A rack shelf hangs on this innermost member of its left slide. Lengths run from the member's front end, heights from its centreline, depths from the face toward the shelf.

- It runs on 3 mm balls, 12.96 mm above and below the centreline, 4.24 mm deep.
- The shelf's side is 1.9 mm thick and stands 0 to 1 mm off the face. Its notches are 14 mm wide, open downward, with tops 3.2 mm below the centreline, at 12 to 26 and 312 to 326 mm. The front one runs on to 31 mm as an undercut 2.4 mm high.
- Up to 310 N on the rear notch.
- Shut, its front stops against the middle member's rib, 1.5 mm back and 4.4 to 5.9 mm deep. Its rear grips a rubber block 20.4 mm wide.
- Drawn out, it stops on faces at 339 mm, 4.6 mm either side and 1.8 to 4.4 mm deep. A ball cage slides beneath, from 3.7 mm deep.
- A rubber catch needs a 3 mm point at 305 mm, 3.2 mm deep.
- 10,000 a year.

The shelf must drop on without tools, so the member brings its own hooks. It is a channel of 1.52 mm S355, 497 mm long, roll formed and zinc plated. Its edges curl 68° round the balls.

The hooks are tongues 13 mm wide, lanced from the web at 24 and 319 mm, with a third at 424 mm free for a deeper shelf. Each steps out to a 1.5 mm flat seat, which stays under the shelf's side wherever that stands in its play, and then turns up. With 310 N at 2.7 mm from the web's middle and a modulus of 5.0 mm³, the root sees about 180 MPa with the direct thrust, against 355.

The front end is bent back as a 16 mm wide flange that meets the rib. At the rear the legs stand 19.8 mm apart inside, so they squeeze the block by 0.6 mm. A struck dimple works the catch. Two wings make the stop; they are bent once the member is fitted.

The model, in FreeCAD:

```python
"""Left inner member. x runs from its front end and y up from its centreline; the face toward the shelf is at z = SLIDE_T (11.55), and depths run from there toward -z."""

import FreeCAD as App
import Part
from FreeCAD import Vector
from math import cos, radians, sin

NOTCHES = (24, 224, 324)
UNDERCUT = 5
SLIDE_H = 40  # so that the rear bracket round it stays within 1 U
INNER_L = 497
OUTER_T, RAIL_T = 1.21, 1.52  # 18 gauge outside, 16 gauge for the members that run out
RAIL_R = 1.25
STAGE = 250  # travel of each moving member
BALL = 3  # graded to each lot of raceways
RACE_R = BALL / 2 + 0.03
RACE_ANGLE = 20
INNER_TIP_ANGLE = 48  # further than the middle member's lip, so that no ball rides out over the inner member's edge
MIDDLE_Z = 1.5
RIB_Z = 5.6
SLIT = 1.6  # punched beside hooks and wings
STOP_L, STOP_Y = 10, 4.6  # pull-out stops: pairs of wings that meet edge on
STOP_SET = 25
KEEPER_W, KEEPER_H = 2.5, 2  # tabs at the ends of the raceways, which keep the ball retainers in
FLANGE_W, FLANGE_H = 16, 8.2
HOOKS = (NOTCHES[0], NOTCHES[2] - UNDERCUT, 424)
HOOK_W, HOOK_ROOT, HOOK_LEG = 13, -6, 5
HOOK_STEP = 1.5  # a flat seat under the tray's side, wherever that stands in its play
INNER_HOLES, INNER_HOLE = (12, 480), 4.5
INNER_NOTCH_L, INNER_NOTCH_W = 3, 10
DIMPLE_X = 305
DIMPLE_D, DIMPLE_SPREAD = 3, 1.25
DIMPLE_GAP = 1.2  # between a dimple and the rib
CAGE_T = 0.46
CAGE_GAP = 0.25
CUSHION = 4  # the last of each stage, from the detent's seat to the stops
RACE_COS, RACE_SIN = cos(radians(RACE_ANGLE)), sin(radians(RACE_ANGLE))
RAIL_BEND = RAIL_R + RAIL_T
OUTER_ROW_Y = SLIDE_H / 2 - OUTER_T - RACE_R
OUTER_ROW_Z = MIDDLE_Z + RAIL_BEND + (RACE_R + RAIL_BEND) * RACE_SIN
INNER_ROW_Y = OUTER_ROW_Y - (2 * RACE_R + RAIL_T) * RACE_COS
INNER_ROW_Z = OUTER_ROW_Z + (2 * RACE_R + RAIL_T) * RACE_SIN
SLIDE_T = INNER_ROW_Z + RAIL_BEND + (RACE_R + RAIL_BEND) * RACE_SIN
INNER_Z, RIB_TOP = SLIDE_T - RAIL_T, RIB_Z + RAIL_T
CAGE_Z = RIB_TOP + CAGE_GAP
INNER_SECTION = [(INNER_ROW_Y - (RACE_R + RAIL_BEND) * RACE_COS, 90 + RACE_ANGLE, RAIL_R), (0, -RACE_ANGLE - INNER_TIP_ANGLE, RACE_R)]
MIDDLE_X = RAIL_T  # behind the inner member's flange
HELD = STAGE - CUSHION
FRONT_SEAT = DIMPLE_X - MIDDLE_X - HELD
DIMPLE_H = INNER_Z - RIB_TOP - DIMPLE_GAP
FRONT_STOP = FRONT_SEAT + STOP_SET
INNER_STOP = MIDDLE_X + FRONT_STOP + STOP_L + STAGE
INNER_STOP_H = INNER_Z - CAGE_Z - CAGE_T - CAGE_GAP
STOP_ROOT = STOP_Y + RAIL_R + RAIL_T / 2
BOTH = (1, -1)


def polar(length, angle):
    return Vector(length * cos(radians(angle)), length * sin(radians(angle)), 0)


def profile(plane, steps, t):
    """The edge of a bent sheet that starts along x and lies between y = 0 and t."""
    out, back = [], []
    for flat, angle, radius in steps:
        out.append((flat, angle, radius + (t if angle > 0 else 0)))
        back += [(flat, 0, 0), (0, -angle, radius + (0 if angle > 0 else t))]
    edges, point, way = [], Vector(0, 0, 0), 0
    for flat, angle, radius in out + [(0, 90, 0), (t, 90, 0)] + back[::-1]:
        if flat:
            end = point + polar(flat, way)
            edges.append(Part.LineSegment(plane.multVec(point), plane.multVec(end)).toShape())
            point = end
        if angle and radius:
            middle = point + polar(2 * radius * sin(radians(abs(angle) / 4)), way + angle / 4)
            end = point + polar(2 * radius * sin(radians(abs(angle) / 2)), way + angle / 2)
            edges.append(Part.Arc(plane.multVec(point), plane.multVec(middle), plane.multVec(end)).toShape())
            point = end
        way += angle
    edges.append(Part.LineSegment(plane.multVec(point), plane.Base).toShape())
    return Part.Face(Part.Wire(edges))


def developed(steps, t, k=0.5):
    return sum(flat + radians(abs(angle)) * (radius + k * t) for flat, angle, radius in steps)


def facing(origin, along, toward):
    return App.Placement(origin, App.Rotation(along, toward, along.cross(toward), "XYZ"))


def tongue(root, steps, width):
    """A tongue of the sheet, bent by steps from its root."""
    across = root.Rotation.multVec(Vector(0, 0, width))
    return profile(root, steps, RAIL_T).translated(across * -0.5).extrude(across)


def tab(radius, height):
    """A tongue bent up square, to stand so high over its sheet."""
    return [(0, 90, radius), (height - radius, 0, 0)]


def dimple(z):
    return Part.makeCone(
        DIMPLE_D / 2 + DIMPLE_SPREAD * DIMPLE_H, DIMPLE_D / 2, DIMPLE_H, Vector(DIMPLE_X, 0, z), Vector(0, 0, -1)
    )


FLANGE = tab(RAIL_R, FLANGE_H)
HOOK = [(0, 90, RAIL_R), (HOOK_STEP, -90, RAIL_R), (HOOK_LEG, 0, 0)]
HOOK_FLAT = developed(HOOK, RAIL_T)

# The rolled channel
front = facing(Vector(RAIL_BEND, 0, SLIDE_T), Vector(0, -1, 0), Vector(0, 0, -1))
half = profile(front, INNER_SECTION, RAIL_T).extrude(Vector(INNER_L - RAIL_BEND, 0, 0))
inner = half.fuse(half.mirror(Vector(0, 0, 0), Vector(0, 1, 0))).removeSplitter()

# Openings in the web
openings = [Part.makeCylinder(INNER_HOLE / 2, RAIL_T, Vector(x, 0, INNER_Z)) for x in INNER_HOLES]
openings.append(
    Part.makeBox(2 * INNER_NOTCH_L, INNER_NOTCH_W, RAIL_T, Vector(INNER_L - INNER_NOTCH_L, -INNER_NOTCH_W / 2, INNER_Z))
)
for x in HOOKS:
    openings.append(
        Part.makeBox(HOOK_W + 2 * SLIT, HOOK_FLAT, RAIL_T, Vector(x - HOOK_W / 2 - SLIT, HOOK_ROOT, INNER_Z))
    )
    openings.append(Part.makeBox(HOOK_W, HOOK_FLAT + 0.01, RAIL_T, Vector(x - HOOK_W / 2, HOOK_ROOT, INNER_Z)))
openings.append(
    Part.makeBox(STOP_L + 2 * SLIT, 2 * STOP_ROOT, RAIL_T, Vector(INNER_STOP - STOP_L / 2 - SLIT, -STOP_ROOT, INNER_Z))
)
for opening in openings:
    inner = inner.cut(opening)

inner = inner.fuse(dimple(INNER_Z))  # rides onto the front detent
inner = inner.cut(dimple(SLIDE_T))

for x in HOOKS:
    inner = inner.fuse(tongue(facing(Vector(x, HOOK_ROOT, INNER_Z), Vector(0, 1, 0), Vector(0, 0, 1)), HOOK, HOOK_W))

for side in BOTH:
    # The stop's wings, bent down from the web's back
    wing = facing(Vector(INNER_STOP, side * STOP_ROOT, SLIDE_T), Vector(0, -side, 0), Vector(0, 0, -1))
    inner = inner.fuse(tongue(wing, tab(RAIL_R, INNER_STOP_H), STOP_L))
    # The keepers, bent across the raceways once the balls are in
    keeper = facing(
        Vector(INNER_L, side * (INNER_ROW_Y - RACE_R - RAIL_T), INNER_ROW_Z), Vector(1, 0, 0), Vector(0, side, 0)
    )
    inner = inner.fuse(tongue(keeper, tab(RAIL_R, KEEPER_H), KEEPER_W))

flange = facing(Vector(RAIL_BEND, 0, SLIDE_T), Vector(-1, 0, 0), Vector(0, 0, -1))
result = inner.fuse(tongue(flange, FLANGE, FLANGE_W)).removeSplitter()
Part.show(result)
```
